The lever of our cable puller is a pair of straps, joined in the upper part and forked round the drum below. This is the plain strap of the pair.

Measure y up the lever from the drum's axle. The lever pivots there on a 12 mm sleeve. At y = 68 an M8 bolt carries the drive pawl. Drum and pawl together are 42 mm wide, up to y = 85; above them a 9 mm spring slants in from the other strap's side to the middle plane at y = 156. The frame's sides are 50 mm apart inside, and the fork swings between them. A push-on grip covers the lever from y = 330 to its end, which may lie no further out than 480.

The hand pushes with up to 900 N at y = 384, in the plane of the strap, and the two straps share it. The lever must not take a set. Outdoor use, 50,000 a year.

Half of 900 N, acting 316 mm above the pawl bolt, bends this strap with 142 N m. A section of 26 × 3 mm, less the 8.4 mm bolt hole, has a modulus of 327 mm³ and sees 435 MPa. Mild steel would bend, so the strap is C45, stamped, formed, then hardened and tempered to about 30 HRC and zinc plated.

Three millimetres also suits the width. A fork 43 mm wide inside is 49 mm outside, and runs with 0.5 mm on each side in the frame. The strap stays straight to y = 103, past the pawl, then slopes in at 14.5 degrees to meet its partner at y = 186. That leaves the spring its room. The inside bend radius is 8 mm.

The pivot hole is 12.5 mm. Four 6.2 mm rivet holes, 65 mm apart from y = 198, join the pair; the last lies under the grip, where the rivet's heads act as barbs. The strap ends at y = 433.

The model, in FreeCAD:

```python
"""Handle strap."""

import math

import FreeCAD as App
import Part
from FreeCAD import Vector

BOLT_HOLE = 8.4
PIVOT_HOLE = 12.5
STRAP_T, HANDLE_W, HANDLE_L, FORK, FORK_KNEE, FORK_TOP, HANDLE_R = 3, 26, 433, 43, 103, 186, 8
PAWL_AT, RIVET_FIRST, RIVET_PITCH = 68, 198, 65
RIVETS = 4  # the last lies under the grip, where its heads are barbs
RIVET_HOLE = 6.2
RIVETS_AT = [RIVET_FIRST + k * RIVET_PITCH for k in range(RIVETS)]
HANDLE_HOLES = [(0, PIVOT_HOLE), (PAWL_AT, BOLT_HOLE), *((y, RIVET_HOLE) for y in RIVETS_AT)]

# The section's corners, as (y, z), mitred at the bends
SLOPE = math.atan2(FORK / 2, FORK_TOP - FORK_KNEE)
MITRE = STRAP_T / 2 * math.tan(SLOPE / 2)
UPPER = [
    (-HANDLE_W / 2, FORK / 2 + STRAP_T),
    (FORK_KNEE + MITRE, FORK / 2 + STRAP_T),
    (FORK_TOP + MITRE, STRAP_T),
    (HANDLE_L, STRAP_T),
]
LOWER = [
    (-HANDLE_W / 2, FORK / 2),
    (FORK_KNEE - MITRE, FORK / 2),
    (FORK_TOP - MITRE, 0),
    (HANDLE_L, 0),
]
BENDS = [
    (UPPER[1], HANDLE_R + STRAP_T),
    (LOWER[1], HANDLE_R),
    (UPPER[2], HANDLE_R),
    (LOWER[2], HANDLE_R + STRAP_T),
]


def edges_at(shape, *middles):
    """The edges whose middles lie at the given points."""
    return [e for e in shape.Edges if any(e.CenterOfMass.distanceToPoint(m) < 1e-4 for m in middles)]


corners = [Vector(-HANDLE_W / 2, y, z) for y, z in UPPER + LOWER[::-1]]
section = Part.Face(Part.makePolygon(corners + corners[:1]))
strap = section.extrude(Vector(HANDLE_W, 0, 0))
for (y, z), r in BENDS:
    strap = strap.makeFillet(r, edges_at(strap, Vector(0, y, z)))

for y, z, r in [
    (-HANDLE_W / 2, FORK / 2 + STRAP_T / 2, HANDLE_W / 2 - 1),
    (HANDLE_L, STRAP_T / 2, STRAP_T),
]:
    ends = edges_at(strap, Vector(-HANDLE_W / 2, y, z), Vector(HANDLE_W / 2, y, z))
    strap = strap.makeFillet(r, ends)

for y, d in HANDLE_HOLES:
    strap = strap.cut(Part.makeCylinder(d / 2, FORK, Vector(0, y, -1)))

result = strap
Part.show(result)
```
